Two of these plates, 57.15 mm apart, form the main beam of a lifting attachment carried on truck forks. The second is the first turned end for end.

Datum: plate centre, x along, z up.
- Forks 100–152 mm wide, 38–51 thick, at x = ±156; tops bear at z = +30.15.
- Hook pins, 25.4 mm, at x = ±432, z = 0, through four painted walls; 78 mm rings surround them inside.
- Two webs, 6.35 thick, centred on z = ±33.3; tabs 17 wide at x = ±23, ±276.
- Lug, 19.05 thick, at x = 0, top at z = −38.
- Stop pin, 6.35 mm, at x = −57.5, moving from z = −20.2 to +22.3.
- Strap hook, 14 mm bar, at x = 335, z = −55.
- Shackle eyes reach up to z = −119.

Load per plate: 22.25 kN at the lug, or 11.1 kN at each pin. Bending: a third of yield at most. Outdoor use. 800 a year.

The end loads govern: 11.1 kN × 276 mm = 3.1 kN·m at the forks. A plate 9.53 mm thick and 170 deep has 43.9 cm³ left at a window, so it sees 70 MPa. Local bending beside the fork raises that to an estimated 116 MPa, still to be tested. S355 allows 118.

The moment is the same all the way between the forks, and the lug notch leaves only 24.0 cm³. Alone, the plate would see 128 MPa there, which is too much, so the lug's welds must carry 22 kN of thrust across the notch. An 8 mm fillet down each face of the lug, 47 mm long, does so at 82 MPa.

At 800 a year it is laser cut, without dies, and powder coated after welding.

- Windows of 168 × 60.3 mm leave 8 mm each side of the widest fork. Their corners are rounded to 9.5 mm.
- The ends taper to a 48 mm radius, which leaves a 9 mm land for the weld round each ring.
- Pin holes are 26.5 mm, for four coated walls in line.
- Tab slots have 0.3 mm of play a side and the lug notch 0.4, for plate rolled over size.
- The stop slot, 9.6 × 51 mm, is longer than the pin's travel. A matching slot sits at x = +57.5.
- The strap hole is 19 mm.

CAD program (CadQuery, mm):

```python
"""Side plate, drawn flat: the brief's z is y here, and the inner face is at z = 0."""

import math
import cadquery as cq

SIDE_T = 9.53
DEPTH = 170
SHOULDER_X = 294  # where the taper begins
HOOK_X = 432
TIP_R = 48
PIN_HOLE_D = 26.5  # four cut holes in line, welded and coated, pass the 1 in pin
FORK_X = 156
WINDOW_W, WINDOW_H, WINDOW_R = 168, 60.3, 9.5  # for fork blades to 6 x 2 in
STOP_X = 57.5
STOP_SLOT_W, STOP_SLOT_H = 9.6, 51
STRAP_HOLE_X, STRAP_HOLE_Z, STRAP_HOLE_D = 335, -55, 19
TAB_PLAY, LUG_PLAY = 0.3, 0.4  # a side, for plate that is rolled over size
SHEET_T = 6.35
WEB_Z = (WINDOW_H + SHEET_T) / 2
TAB_XS = (-276, -23, 23, 276)  # the tabs of each web
TAB_W = 17
LUG_T = 19.05
LUG_TOP_Z = -38

reach = math.hypot(HOOK_X - SHOULDER_X, DEPTH / 2)
tangent = math.acos(TIP_R / reach) + math.atan2(DEPTH / 2, HOOK_X - SHOULDER_X)
x, y = HOOK_X - TIP_R * math.cos(tangent), TIP_R * math.sin(tangent)

windows = (
    cq.Workplane("XY")
    .pushPoints([(-FORK_X, 0), (FORK_X, 0)])
    .rect(WINDOW_W, WINDOW_H)
    .extrude(SIDE_T)
    .edges("|Z")
    .fillet(WINDOW_R)
)

plate = (
    cq.Workplane("XY")
    .moveTo(-x, y)
    .lineTo(-SHOULDER_X, DEPTH / 2)
    .lineTo(SHOULDER_X, DEPTH / 2)
    .lineTo(x, y)
    .threePointArc((HOOK_X + TIP_R, 0), (x, -y))
    .lineTo(SHOULDER_X, -DEPTH / 2)
    .lineTo(-SHOULDER_X, -DEPTH / 2)
    .lineTo(-x, -y)
    .threePointArc((-HOOK_X - TIP_R, 0), (-x, y))
    .close()
    .extrude(SIDE_T)
    .cut(windows)
    .pushPoints([(-STOP_X, 0), (STOP_X, 0)])
    .slot2D(STOP_SLOT_H, STOP_SLOT_W, 90)
    .cutThruAll()
    .pushPoints([(-HOOK_X, 0), (HOOK_X, 0)])
    .circle(PIN_HOLE_D / 2)
    .cutThruAll()
    .pushPoints([(tab_x, z) for tab_x in TAB_XS for z in (-WEB_Z, WEB_Z)])
    .rect(TAB_W + 2 * TAB_PLAY, SHEET_T + 2 * TAB_PLAY)
    .cutThruAll()
    .pushPoints([(STRAP_HOLE_X, STRAP_HOLE_Z)])
    .circle(STRAP_HOLE_D / 2)
    .cutThruAll()
    .pushPoints([(0, LUG_TOP_Z - DEPTH / 2)])
    .rect(LUG_T + 2 * LUG_PLAY, DEPTH)
    .cutThruAll()
)

result = plate
```
